Design the back, floor and front of a cable box on a robot's base, 200 a year, IP54 in dusty halls. Measure x from the centre line, y up from the base's sole and z out from its upright face. The face has M8 threads at x = ±165, y = 78 and 178, and a cable opening 280 x 130 centred at y = 128. Side plates close the box at x = ±190. A welded rim for the sloping connector panel lies on top, falling 40 degrees from y = 227 at z = 3 to y = 43 at z = 222. Inside, a cable entry plate covers the opening, with M4 screws at x = ±49 and ±147, y = 55 and 201. On the floor stand an electronics box, held by six M3 screws round (x 89, z 72), four of them 158 x 88 apart and two 88 apart on its middle line, and an earth bar on two M6 screws, 104 apart round (x -110, z 60). The bar earths the motors and the connector panel through the box's own steel: the cabinet's earth wire is screwed to the left side plate.

Every seam is a possible leak, so back, floor and front are one blank with two 90 degree bends; only the sides and the rim have to be welded on. It is laser cut from 3 mm DC01, thick enough to weld tight and to hold short threads.

The piece is 380 mm wide, to fit between the side plates. The floor's underside lies at y = 25. Under the 40 degree slope the back rises to 227 mm, while the front is only an 18 mm lip at z = 222. Both upper edges end at the rim's underside. The inner bend radius is 4.5 mm.

The back repeats the base's 280 x 130 opening, with 25 mm corners, and has four 9 mm holes for the M8 screws. The M3 and M4 holes are tapped straight into the sheet, so no loose nuts are needed inside. The earth bar has its own threads and gets two plain holes. The steel is coated after welding, but the floor is masked and left bare under the earth bar, 120 x 12 mm: paint there could cut the motors off from earth.

The part in CadQuery (millimetres):

```python
"""Junction box."""

import math
import cadquery as cq


def pair(pitch):
    return [(-pitch / 2, 0), (pitch / 2, 0)]


def corners(length, width):
    return [(u * length / 2, v * width / 2) for u, v in ((1, 1), (-1, 1), (-1, -1), (1, -1))]


def grid(us, vs):
    return [(u, v) for u in us for v in vs]


def spaced(pitch, count, middle=0):
    return [middle + pitch * (k - (count - 1) / 2) for k in range(count)]


CLEARANCE = {6: 6.6, 8: 9}
BEND_RADIUS = 1.5  # inner radius of all bends, in thicknesses
BOX_Z = 128
BOX_WINDOW = (280, 130)
BOX_SCREWS = corners(330, 100)
BOX_T = 3
BOX_WIDTH = 386
BOX_BOTTOM = 25
BOX_TOP = 235
BOX_DEPTH = 222
PANEL_SLOPE = 40
RIM_T = 4
RIM_GAP = 2
ENTRY_SCREWS = grid(spaced(98, 4), spaced(146, 2, BOX_Z))
EARTH_BAR = (-110, BOX_BOTTOM + BOX_T, 60)
EARTH_BAR_SCREWS = pair(104)
BOARD_SCREWS = corners(158, 88) + [(0, -44), (0, 44)]
BOARD_SEAT = (89, BOX_BOTTOM + BOX_T, 72)


def under_rim(z):
    """The height of the box's walls, so far out from the base."""
    slope = math.radians(PANEL_SLOPE)
    return BOX_TOP - (RIM_GAP + RIM_T) / math.cos(slope) - (z - BOX_T) * math.tan(slope)


def junction_box():
    """Back, floor and front."""
    bend, x = (1 + BEND_RADIUS) * BOX_T, BOX_WIDTH / 2 - BOX_T
    y = BOX_BOTTOM + bend
    sheet = (
        cq.Workplane("YZ")
        .moveTo(under_rim(BOX_T), 0)
        .lineTo(y, 0)
        .tangentArcPoint((BOX_BOTTOM, bend), relative=False)
        .lineTo(BOX_BOTTOM, BOX_DEPTH - bend)
        .tangentArcPoint((y, BOX_DEPTH), relative=False)
        .lineTo(under_rim(BOX_DEPTH), BOX_DEPTH)
        .lineTo(under_rim(BOX_DEPTH), BOX_DEPTH - BOX_T)
        .lineTo(y, BOX_DEPTH - BOX_T)
        .tangentArcPoint((BOX_BOTTOM + BOX_T, BOX_DEPTH - bend), relative=False)
        .lineTo(BOX_BOTTOM + BOX_T, bend)
        .tangentArcPoint((y, BOX_T), relative=False)
        .lineTo(under_rim(BOX_T), BOX_T)
        .close()
        .extrude(x, both=True)
    )

    back = cq.Workplane("XY", origin=(0, BOX_Z, 0))
    window = back.rect(*BOX_WINDOW).extrude(BOX_T).edges("|Z").fillet(25)
    box_holes = back.pushPoints(BOX_SCREWS).circle(CLEARANCE[8] / 2).extrude(BOX_T)
    entry_holes = cq.Workplane("XY").pushPoints(ENTRY_SCREWS).circle(4 / 2).extrude(BOX_T)

    board_holes = cq.Workplane("XZ", origin=BOARD_SEAT).pushPoints(BOARD_SCREWS).circle(3 / 2).extrude(BOX_T)
    earth_bar_holes = cq.Workplane("XZ", origin=EARTH_BAR).pushPoints(EARTH_BAR_SCREWS).circle(CLEARANCE[6] / 2).extrude(BOX_T)

    return sheet.cut(window).cut(box_holes).cut(entry_holes).cut(board_holes).cut(earth_bar_holes)


result = junction_box()
```
